Everything above the stand of a belt and disc sander rests on this piece, 3,000 a year, which also houses the 230 V electrics and must be light, as two people carry the machine. From the middle of the stand's top, 376 mm wide and 390 mm deep, four M8 bolts stand on a 310 mm square; the motor's shell, 158 mm across, lies left to right with its axis 188 mm up and 42 mm forward, M8 nuts in its underside 82 mm left and 8 mm right, an M4 earth stud between them 18 mm left, a grommet for its leads 80 mm left and 10 mm forward, and wider end shields beyond 107 mm left and 43 mm right; the switch faces the front, the cord enters at the back 110 mm up, and a capacitor of 40 x 70 mm goes inside, reached from below. A user's push twists the motor with 18 N·m, and the laid-back arm's rod puts 120 N on a spot 98 mm right, 138 mm back and 33 mm up.

Motor seat, electrics housing and foot are one die casting in A380, with 4 mm walls. Iron with the same walls would weigh about 2.6 times as much.

A hollow pedestal ends in a saddle of 79 mm radius, which holds the shell over a width of 135 mm. Two screws from below pull the shell into it. The push of 18 N·m is 18 / 0.079 = 230 N at the shell's skin, which the clamped saddle and the screws take. The neck, 127 mm long, fits between the end shields and flares at 85 mm radius into the deck on which the arm's rod stands.

Each corner has a pocket for its bolt. The seat is hollow underneath to a 5 mm floor, so a cast tube 15 mm across carries the bolt's clamping force down to the stand. The skirt is cut back 4 mm between the corners, so the base stands on these alone.

Ribs frame the electrics and carry the closing plate. Slides form the openings for switch and cord.

The model, in build123d:

```python
"""Base."""

from math import cos, radians, sin, sqrt, tan
from build123d import *

CUT, KEEP = Mode.SUBTRACT, Mode.INTERSECT
RIGHT = (1, 0, 0)
LEFT = (-1, 0, 0)
BACK = (0, 1, 0)
FRONT = (0, -1, 0)
UP = (0, 0, 1)
SIDES = (-1, 1)
CORNERS = ((-1, -1), (1, -1), (1, 1), (-1, 1))
DIAGONALS = (45, 135, 225, 315)
DRAFT = 1.5
EDGE_R = 1.5
ROOT_R = 1
CLEAR = {4: 4.5, 5: 5.5, 6: 6.6, 8: 9}  # clearance holes, ISO 273
PITCH, TAP_DRILL = {4: 0.7, 5: 0.8, 6: 1, 8: 1.25}, {4: 3.3, 5: 4.2, 6: 5, 8: 6.8}
MOUNT = 155
MOUNTS = [(a * MOUNT, b * MOUNT) for a, b in CORNERS]
AXIS_Y, AXIS_H = -42, 188
BASE_CORNER, BASE_MID, BASE_R, BASE_WALL = 168, 183, 10, 4
NOTCH_W, NOTCH_H = 200, 4  # in the skirt, between its corners
BOLT_SEAT, BOLT_POCKET, BOLT_POCKET_AT = 23, 47, 167  # a square pocket in each corner
BOLT_FLOOR, BOLT_TUBE = 5, 15  # each bolt clamps through a tube
NECK_X, NECK_L, NECK_W, NECK_R, NECK_TOP = -37, 127, 137, 10, 147
FLARE_R, DECK_H, DECK_SLOPE, DECK_OUT = 85, 40, 3.5, 200
BAY_X, BAY_Y, BAY_FLOOR, BAY_RIB = (-120, 63), (-140, 66), 8, 2  # ribs round the electrics
BAY_SCREWS = [(x, y) for x in BAY_X for y in BAY_Y]
SWITCH_W, SWITCH_H, SWITCH_SCREWS, SWITCH_LEAN = 35, 71, 60, 19
CHEEK_T, CHEEK_H, SWITCH_BOW = 4.5, 7, 125  # the base's cheeks beside the switch, bowed to this radius
SWITCH_BODY = (28, 44, 34)
SWITCH_POCKET = (5, 14, 110, 127.5)  # from the middle: inner and outer side; then bottom and top
SWITCH_FACE = Plane((NECK_X, -124.5, 95.5), RIGHT, (0, -cos(radians(SWITCH_LEAN)), sin(radians(SWITCH_LEAN))))
CORD_SCREWS = 34
CORD_PLATE = (50, 29)
CORD_PAD, SWITCH_PAD_H = (57, 36, 8), 89  # the pads that the cord plate and the switch stand on
CORD_WINDOW = 20
PAD_WALL = 6.8
PAD_CORE = (13.2, 80, 125)
CORD_FACE = Plane((NECK_X, 33, 110), LEFT, BACK)
PAD_SCREWS = [(face.from_local_coords((s * x / 2, s * y / 2)), -face.z_dir) for face, x, y in ((SWITCH_FACE, 0, SWITCH_SCREWS), (CORD_FACE, CORD_SCREWS, 0)) for s in SIDES]
PAD_THREAD = 12
MOTOR_SCREWS, MOTOR_SEAT, MOTOR_BOSS = [NECK_X + s * 45 for s in SIDES], 99.5, 18
CAPACITOR_SEAT, HANGER = (34, AXIS_Y, 31), (11, 16, 21)  # hanger's screws from the seat
HANGER_SCREWS = [tuple(Vector(CAPACITOR_SEAT) + (HANGER[0], s * HANGER[1], HANGER[2])) for s in SIDES]
EARTHS = [(NECK_X + s * 53, 38, 50) for s in SIDES]  # for the cord and for the motor
EARTH_X = -18
EARTH_WINDOW = (-8, 8, -8, 22)
CLIP_SCREWS = [(-106, y, 54) for y in (-24, -92)]  # for the motor's leads and the suppressor
ROOF_BOSSES, BOSS_R, BOSS_THREAD = [*EARTHS, *HANGER_SCREWS, *CLIP_SCREWS], 4, 10
BASE_BOSSES = [*ROOF_BOSSES, *[(*p, BAY_FLOOR) for p in BAY_SCREWS]]
SHELL_R = 79
LEAD_X = -80
LEAD_ANGLE = -66
LEAD_WINDOW = 21


def polar(r, angle, centre=(0, 0)):
    return (centre[0] + r * cos(radians(angle)), centre[1] + r * sin(radians(angle)))


def closed(edges):
    """The face inside these edges, looking up."""
    face = Face(Wire(edges))
    return face if face.normal_at().Z > 0 else -face


def outline(*corners):
    """A polygon through corners (x, y), or (x, y, radius) where one is rounded."""
    points, runs = [Vector(c[:2]) for c in corners], []
    for i, (point, corner) in enumerate(zip(points, corners)):
        if len(corner) == 2:
            runs.append([point])
            continue
        a, b = ((points[(i + k) % len(points)] - point).normalized() for k in SIDES)
        half, r = radians(a.get_angle(b)) / 2, corner[2]
        runs.append([point + a * (r / tan(half)), point + (a + b).normalized() * (r / sin(half) - r), point + b * (r / tan(half))])
    edges = []
    for run, following in zip(runs, runs[1:] + runs[:1]):
        if len(run) == 3:
            edges.append(Edge.make_three_point_arc(*run))
        if (following[0] - run[-1]).length > 1e-6:
            edges.append(Edge.make_line(run[-1], following[0]))
    return closed(edges)


def window(x0, x1, y0, y1, r=0):
    """A rectangle between two x and two y, with corners of radius r."""
    return outline(*[(x, y, r) if r else (x, y) for x, y in ((x0, y0), (x1, y0), (x1, y1), (x0, y1))])


def lean(depth, draft=DRAFT):
    """How far a drafted face leans over this depth."""
    return abs(depth) * tan(radians(draft))


def rod(d, start, end):
    """A cylinder from point to point, for a boss or a hole."""
    way = Vector(end) - Vector(start)
    return Solid.make_cylinder(d / 2, way.length, Plane(start, z_dir=way))


def cone(d, start, end, draft=DRAFT):
    """A boss or a cored hole that is d across at its start, and widens toward its end."""
    way = Vector(end) - Vector(start)
    return Solid.make_cone(d / 2, d / 2 + way.length * tan(radians(draft)), way.length, Plane(start, z_dir=way))


def drafted(face, depth, angle=DRAFT, r=0):
    """A boss, or the room of a pocket, that narrows from the face over depth; its far edges are rounded to r."""
    root = Plane(face.center(), z_dir=face.normal_at() * depth)
    with BuildPart() as part:
        extrude(face, abs(depth), root.z_dir)
        draft(part.faces().filter_by(root, reverse=True), root, angle)
        if r:
            fillet(part.edges().group_by(Axis(root.location))[-1], r)
    return part.part


def creases(part, inside=False):
    """The edges at which two faces of a part meet at an angle; or only its inside corners."""
    normals = {}
    for face in part.faces():
        for edge in face.edges():
            normals.setdefault(edge, []).append(face.normal_at(edge @ 0.5))
    turns = {edge: first.cross(others[0]).dot(edge % 0.5) for edge, (first, *others) in normals.items() if others}
    return ShapeList(edge for edge, turn in turns.items() if (-turn if inside else abs(turn)) > 0.1)


def tapped(d, start, way, depth):
    """A blind tapped hole, drilled three pitches deeper than its thread."""
    start, way = Vector(start), Vector(way)
    return [rod(d, start, start + way * depth), rod(TAP_DRILL[d], start + way * depth, start + way * (depth + 3 * PITCH[d]))]


def across(x):
    """Sketch plane (y, z) at x; it extrudes to the right."""
    return Plane.YZ.offset(x)


def facing(y):
    """Sketch plane (x, z) at y; it extrudes to the front."""
    return Plane.XZ.offset(-y)


def base_plan(wall):
    """The base's square with bowed sides, wall inside its skin."""
    corner, mid = BASE_CORNER - wall, BASE_MID - wall
    with BuildSketch() as plan:
        with BuildLine():
            for angle in DIAGONALS:
                ThreePointArc(polar(corner * sqrt(2), angle), polar(mid, angle + 45), polar(corner * sqrt(2), angle + 90))
        make_face()
        fillet(plan.vertices(), BASE_R - wall)
    return plan.sketch


def flare(half, wall):
    """Section of the pedestal, wall inside its skin: the neck blends into the sloping deck."""
    foot, knee = half + lean(NECK_TOP - DECK_H) - wall, DECK_H - wall
    side = [(foot + DECK_OUT, -1), (foot + DECK_OUT, knee - lean(DECK_OUT, DECK_SLOPE)), (foot, knee, FLARE_R + wall), (half - wall, NECK_TOP - 4 * wall)]
    return outline(*[(s * x, *rest) for s in SIDES for x, *rest in side[::s]])


def pedestal(wall):
    """Neck, flare and deck, rounded at their four hips and hollowed for the motor; with a wall, the room under them."""
    with BuildPart() as body:
        extrude(facing(AXIS_Y) * Pos(NECK_X, 0) * flare(NECK_L / 2, wall), 2 * BASE_MID, both=True)
        extrude(across(NECK_X) * Pos(AXIS_Y, 0) * flare(NECK_W / 2, wall), 2 * BASE_MID, both=True, mode=KEEP)
        fillet(body.edges().filter_by(Plane.XZ, reverse=True).filter_by(Plane.YZ, reverse=True), NECK_R - wall)
        add(rod(2 * (SHELL_R + wall), (NECK_X - NECK_L, AXIS_Y, AXIS_H), (NECK_X + NECK_L, AXIS_Y, AXIS_H)), mode=CUT)
    return body.part


def bow(half, top, floor):
    """A side view of the switch or its cheeks: flat at floor, and bowed over the top."""
    ends = top - SWITCH_BOW + sqrt(SWITCH_BOW**2 - half**2)
    corners = [(half, ends), (half, floor), (-half, floor), (-half, ends)]
    return closed([Edge.make_three_point_arc(corners[-1], (0, top), corners[0]), *(Edge.make_line(a, b) for a, b in zip(corners, corners[1:]))])


def bolt_pockets(grow=0):
    with BuildSketch() as pockets:
        with Locations([(a * BOLT_POCKET_AT, b * BOLT_POCKET_AT) for a, b in CORNERS]):
            RectangleRounded(BOLT_POCKET + 2 * grow, BOLT_POCKET + 2 * grow, BASE_R + grow)
    return pockets.sketch


def switch_pad():
    """The bowed boss that the switch is let into, in the switch's own axes."""
    half, root = SWITCH_W / 2 + CHEEK_T, -10
    with BuildPart() as pad:
        extrude(Plane.YZ * bow(SWITCH_PAD_H / 2, CHEEK_H, root), half + 1, both=True)
        add(drafted(Pos(0, 0, root) * window(-half, half, -SWITCH_H, SWITCH_H), 20, 4), mode=KEEP)
        fillet(pad.edges().filter_by(GeomType.LINE, reverse=True), EDGE_R)
    return pad.part


def base_outside():
    """The base as seen from above, not yet hollow."""
    with BuildPart() as outside:
        add(pedestal(0))
        add(drafted(base_plan(0).face(), NECK_TOP + 1), mode=KEEP)
        add([drafted(Pos(0, 0, BOLT_SEAT + DECK_H) * face, -DECK_H, 2 * DRAFT, ROOT_R) for face in bolt_pockets(lean(DECK_H, 2 * DRAFT)).faces()], mode=CUT)
        fillet(creases(outside).filter_by_position(Axis.Z, 1, BOLT_SEAT + DECK_H), EDGE_R)
        # pads for the switch and the cord plate
        with BuildSketch(CORD_FACE.offset(-CORD_PAD[2]), mode=Mode.PRIVATE) as pad:
            SlotOverall(*CORD_PAD[:2])
        add([SWITCH_FACE * switch_pad(), drafted(pad.sketch.face(), CORD_PAD[2], 10 * DRAFT)])
        fillet(creases(outside, inside=True), ROOT_R)
        with BuildPart(mode=CUT) as recess:
            with BuildSketch(SWITCH_FACE):
                RectangleRounded(SWITCH_W + 0.8, SWITCH_H + 0.4, ROOT_R)
            with BuildSketch(Plane(Pos(0, -2 * CHEEK_H) * SWITCH_FACE.location)):
                RectangleRounded(SWITCH_W + 2, SWITCH_H + 2, ROOT_R)
            loft(ruled=True)
            fillet(recess.edges().group_by(Axis(SWITCH_FACE.location))[0], ROOT_R / 2)
    return outside.part


def base_room():
    """The hollow underside, with its ribs and bosses left standing"""
    half, whole, rim = BAY_RIB / 2, (-BASE_MID, BASE_MID), BASE_WALL - 1.3
    ribs = [(x - half, x + half, *whole) for x in BAY_X]
    ribs += [(*ends, y - half, y + half) for y, ends in ((BAY_Y[0], BAY_X), (BAY_Y[1], whole), (AXIS_Y, (-BASE_MID, BAY_X[0])), (AXIS_Y, (BAY_X[1], BASE_MID)))]
    with BuildSketch(Plane.XY.offset(BAY_FLOOR)) as cells:
        add(base_plan(BASE_WALL))
        add([*bolt_pockets(BASE_WALL).faces(), *[window(*rib) for rib in ribs]], mode=CUT)
        with Locations(BAY_SCREWS):
            Circle(BOSS_R, mode=CUT)
    with BuildPart() as mouth:
        add(drafted((base_plan(rim) - bolt_pockets(rim)).face(), BAY_FLOOR))
        fillet(creases(mouth).filter_by_position(Axis.Z, 1, BAY_FLOOR + 1), ROOT_R)
    with BuildPart() as room:
        add(pedestal(BASE_WALL))
        add(Compound([drafted(face, NECK_TOP - 2 * BAY_FLOOR) for face in cells.sketch.faces()]), mode=KEEP)
        add([cone(MOTOR_BOSS, (x, AXIS_Y, MOTOR_SEAT), (x, AXIS_Y, NECK_TOP), 3 * DRAFT) for x in MOTOR_SCREWS], mode=CUT)
        add([cone(2 * BOSS_R, p, (*p[:2], MOTOR_SEAT), 2) for p in ROOF_BOSSES], mode=CUT)
        fillet(creases(room).filter_by_position(Axis.Z, BAY_FLOOR + 1, NECK_TOP), ROOT_R)
        depth, low, high = PAD_CORE
        behind_pad = Pos(NECK_X, CORD_FACE.origin.Y - PAD_WALL, low) * window(-CORD_PLATE[0] / 2, CORD_PLATE[0] / 2, -depth, 0, 2)
        add([mouth.part, drafted(behind_pad, high - low, DRAFT, ROOT_R / 2)])
    return room.part


def base_holes():
    """Cored from below: the notches between the corners that the skirt stands on, the wells under the bolts' seats, and the holes for bolts, leads and earth stud."""
    with BuildPart() as wells:
        add([drafted(face, BOLT_SEAT - BOLT_FLOOR) for face in bolt_pockets().faces()])
        add(drafted(base_plan(BASE_WALL).face(), BOLT_SEAT), mode=KEEP)
        add([cone(BOLT_TUBE, (*p, 0), (*p, BOLT_SEAT)) for p in MOUNTS], mode=CUT)
        fillet(creases(wells).filter_by_position(Axis.Z, 1, BOLT_SEAT), ROOT_R)
    with BuildPart() as holes:
        add([drafted(Rot(0, 0, angle) * window(-NOTCH_W / 2, NOTCH_W / 2, -2 * BASE_MID, 2 * BASE_MID), NOTCH_H, 5, EDGE_R) for angle in (0, 90)])
        add(wells.part)
        add([cone(CLEAR[8], (*p, BOLT_SEAT), (*p, 0)) for p in MOUNTS])
        add([cone(CLEAR[8], (x, AXIS_Y, AXIS_H - SHELL_R + 1), (x, AXIS_Y, MOTOR_SEAT - 1), 2 * DRAFT) for x in MOTOR_SCREWS])
        y, z = polar(SHELL_R, LEAD_ANGLE, (AXIS_Y, AXIS_H))
        add(cone(LEAD_WINDOW, (LEAD_X, y, z + 8), (LEAD_X, y, z - 10), 3 * DRAFT))
        add(drafted(Pos(EARTH_X, AXIS_Y, AXIS_H - SHELL_R - BASE_WALL - 1) * window(*EARTH_WINDOW, 6), 3 * BASE_WALL, 3 * DRAFT))
    return holes.part


def base_windows():
    """Cored from the front and the back: the openings for the switch and the cord, and a pocket each side of the switch's upper screw"""
    inner, outer, low, high = SWITCH_POCKET
    with BuildPart() as windows:
        with BuildSketch(Plane(SWITCH_FACE.offset(-4).origin + (0, 16, 0), RIGHT, FRONT)):
            RectangleRounded(SWITCH_BODY[0] + 0.5, SWITCH_BODY[1] + 1, 2)
        with BuildSketch(Plane(CORD_FACE.offset(-3).origin - (0, 12, 0), LEFT, BACK)):
            Circle(CORD_WINDOW / 2)
        extrude(amount=BASE_MID + 30, taper=-2 * DRAFT)
        mouth = facing(AXIS_Y - NECK_W / 2 - CHEEK_H) * Pos(NECK_X, 0)
        add([drafted(mouth * window(s * inner, s * outer, low, high, 2), -CHEEK_H, 2 * DRAFT, ROOT_R) for s in SIDES])
    return windows.part


with BuildPart() as base:
    add(base_outside())
    add([base_holes(), base_windows()], mode=CUT)
    add([rod(4, point, point + way * PAD_THREAD) for point, way in PAD_SCREWS], mode=CUT)
    add([hole for p in BASE_BOSSES for hole in tapped(4, p, UP, BOSS_THREAD)], mode=CUT)
    add(base_room(), mode=CUT)

result = base.part
```
